Two push buttons on the front of an energy meter page through its display. Each passes a finger's push to a switch on the board behind.

Depths are measured from the inner face of the front wall.
- The wall is 1.5 mm thick, with a 9.3 mm round hole for each button. The two holes are 10.5 mm apart between centres.
- The switch has a plunger 3.5 mm in diameter on the hole's axis. Its top rests 3.9 mm behind the wall; it clicks after 0.25 mm at 1.6 N and returns by itself.
- Tolerances of wall and board may not hold the switch pressed.
- The button goes in from behind before the board and can't come out at the front.
- A finger must find it, and it may not sink below the front when pressed.
- Keep the gap to the hole small against dust.
- Flame class V0, -25 to +55 °C, 100,000 a year.

The switch supplies click and return, so the button needs no spring of its own. It is a loose cap, injection moulded in PC V0 and round throughout, so it works however it turns in its hole.

The cap is 9 mm wide and leaves 0.15 mm round it. A 10 mm flange overlaps the hole's edge by 0.35 mm and keeps the cap in, yet stays 0.5 mm from the next button's flange. At rest the flange lies 0.3 mm behind the wall. That play takes up tolerances, so the wall can't press the cap against the switch.

A central stem reaches the plunger, 3.9 mm back. Its tip is 2.2 mm wide and so bears wholly on the 3.5 mm plunger. Round the stem the cap is hollow, with walls of about 1.1 to 1.4 mm, so the face doesn't sink there in moulding. Over the stem it may sink a little, as the root is 2.4 mm thick under a face of 1.4 mm. A shallow dip there does no harm to the push, and the crown, 0.9 mm proud at rest, still has 0.65 mm to spare when pressed by 0.25 mm.

The top is domed, 0.9 mm proud in the middle and 0.4 mm at the edge. Pressed by 0.25 mm, the edge still stands 0.15 mm proud.

The model, in CadQuery:

```python
"""Button."""

import math

import cadquery as cq

HEIGHT = 62
WALL = 1.5
CEILING = HEIGHT - WALL
BUTTON_D = 9
BUTTON_PLAY = 0.3
FLANGE_D = 10
BOARD_T = 1.6
DISPLAY_Z = 50
DISPLAY_TOP = DISPLAY_Z + BOARD_T
SWITCH_H = 5

r, rim, stem, flange = BUTTON_D / 2, FLANGE_D / 2, DISPLAY_TOP + SWITCH_H - CEILING, -BUTTON_PLAY
dome_r = (r**2 + 0.5**2) / (2 * 0.5)  # the dome falls 0.5 from its crown to its edge
dome_mid = (r / 2, WALL + 0.9 - dome_r + math.sqrt(dome_r**2 - (r / 2) ** 2))

result = (
    cq.Workplane("XZ")
    .polyline([
        (0, WALL + 0.9), (0, stem), (1.1, stem), (1.2, 1), (r - 1.2, 0.8),
        (r - 1.1, flange - 1), (rim, flange - 1), (rim, flange), (r, flange), (r, WALL + 0.4),
    ])
    .threePointArc(dome_mid, (0, WALL + 0.9))
    .close()
    .revolve(360, (0, 0, 0), (0, 1, 0))
)
```
